Where a screwdriver bit enters a vacuum nozzle, air must be kept from leaking in along the bit. The bit is round, 4 mm in diameter, turns at up to 2,000 rpm, slides up to 12 mm and may stand 0.5 mm off the nozzle's axis. Taking the nozzle's flat upper end as datum, its bore is 5 mm and the flat reaches out to 8.6 mm diameter; above it is a round space 9 mm wide and 2.2 mm high, under a roof with a 6 mm hole. Below the datum the pressure is 0.7 bar under the room's. It runs dry, indoors, and 300 machines a year take one each.

A fixed seal would rub on one side whenever the bit stands off centre, so this ring floats. At 7.8 mm outside it can shift (9 - 7.8)/2 = 0.6 mm either way, more than the bit's 0.5 mm. Even then it overlaps the nozzle's bore by 3.9 - 0.6 - 2.5 = 0.8 mm. The vacuum draws it down onto the flat, which closes that path.

The 4.05 mm bore leaves 0.025 mm round the bit, a leak of about 0.3 mm² where the open gap would be 7 mm². A thickness of 2 mm leaves 0.2 mm under the roof, so the ring stays free.

Acetal runs dry on steel at the bit's 0.42 m/s. The ring is faced, turned and reamed in one chucking, so that bore and sealing face are square, then parted off.

The model, in CadQuery:

```python
"""Seal ring. Seals the bit: it lies loose under the nozzle nut, follows the bit 0.6 either way, and the vacuum draws it onto the neck"""

import cadquery as cq

SEAL_D = 7.8
SEAL_BORE = 4.05
SEAL_T = 2

result = (
    cq.Workplane("XY")
    .circle(SEAL_D / 2)
    .circle(SEAL_BORE / 2)
    .extrude(SEAL_T)
)
```
